Hold a figure's mask in front of its chest plate, looking down. One a year.

Datum is the lower of two 3 mm screws that come through the plate from the front, on its back face; the other is 30 mm above. The plate is 8 mm thick and ends 42 mm up.

The mask's pad has its centre 72 mm forward of the datum, 9 mm to the figure's left and 34 mm up. It faces the bracket along the direction (forward 0.42, right 0.44, up 0.79), and its two 3 mm screws are 18 mm apart. It is inside the hollow mask, whose chin edge is 9 mm forward and 96 mm up, so the way in is over the chin.

Behind the plate stand two drums of 112 mm diameter, their axes 56 mm back, 85 mm to the left and 55 mm to the right. The mask is 190 mm long from chin to crown and weighs 0.1 kg; allow 20 N for handling, anywhere on it.

The mask weighs almost nothing, but it hangs on a long, crooked path: up behind the plate, over its top, past the chin and down into the hollow face. That path rules out a bent strip and suits a single sintered piece, which can be built at any angle without supports.

The mast is 16 mm wide and 17 mm deep, and rises 126 mm above the lower screw. It passes the nearer drum by 2 mm, so it can't be much thicker. A 13 mm arm goes over the chin and ends in a pad of 35 x 21 x 6 mm, set square to the mask's own.

With 20 N at the crown, some 180 mm away, the arm's section of 13 x 13 mm sees 3.6 N m, or about 10 MPa. The pad is the weaker place: where it leaves the arm, 112 mm from the crown, it is only 6 mm thick, and 2.2 N m on the arm's 13 mm of width alone would make 29 MPa. PA12 breaks at about 45 MPa, so it holds both, and thread-forming screws bite straight into the mast's foot, 8 mm deep.

The model, in OpenSCAD:

```openscad
// Mask bracket. Rises behind the chest plate, and reaches over the chin into the mask.
//
// x runs to the figure's back, y to its right and z up; the brief's datum, the lower screw, is at (-56, 15, 170).

$fn = 96;
eps = 0.01;

CLEAR = 3.4;  // M3
PILOT = 2.4;  // M3, for thread-forming screws

DECK_FRONT = -56;
MASK_SCREWS = [[85, -9], [85, 9]];
MASK_AT = [-65, 22, 266];  // on the torso
MASK_TURN = [-29, 155, 11];
MASK_PAD_Z = [24, 30];
MASK_BRACKET_Y = [7, 23];
MASK_BRACKET_SCREWS = [for (z = [170, 200]) [(MASK_BRACKET_Y[0] + MASK_BRACKET_Y[1]) / 2, z]];

low = MASK_PAD_Z[0];
high = MASK_PAD_Z[1];
x = MASK_SCREWS[0][0];


module oblong(x0, x1, y0, y1, radius) {
    offset(r = radius) offset(delta = -radius)
        translate([x0, y0]) square([x1 - x0, y1 - y0]);
}

// Extrudes an x-z profile from y0 to y1.
module slab_xz(y0, y1) {
    translate([0, y1, 0]) rotate([90, 0, 0])
        linear_extrude(y1 - y0) children();
}

module on_mask() {
    translate(MASK_AT)
        rotate([MASK_TURN[0], 0, 0]) rotate([0, MASK_TURN[1], 0]) rotate([0, 0, MASK_TURN[2]])
            children();
}

module upright() {
    slab_xz(MASK_BRACKET_Y[0], MASK_BRACKET_Y[1])
        polygon([
            [DECK_FRONT, 160], [-44, 160], [-34, 205], [-34, 284], [-46, 296],
            [-58, 296], [-58, 282], [-51, 275], [-51, 220], [DECK_FRONT, 212]
        ]);
}

module arm() {
    slab_xz(-18, -5)
        polygon([
            [-20, -2], [-20, -16], [14, -16], [x - 7, low - 8],
            [x - 7, high - 1], [x - 14, high - 1], [12, -2]
        ]);
}

module pad() {
    translate([0, 0, low]) linear_extrude(high - low)
        oblong(x - 14, x + 7, -19, 16, 3);
}

difference() {
    union() {
        upright();
        on_mask() {
            arm();
            pad();
        }
    }

    on_mask()
        for (p = MASK_SCREWS)
            translate([p[0], p[1], low - eps])
                cylinder(d = CLEAR, h = high - low + 2 * eps);

    for (p = MASK_BRACKET_SCREWS)
        translate([DECK_FRONT - eps, p[0], p[1]]) rotate([0, 90, 0])
            cylinder(d = PILOT, h = 10 + eps);
}
```
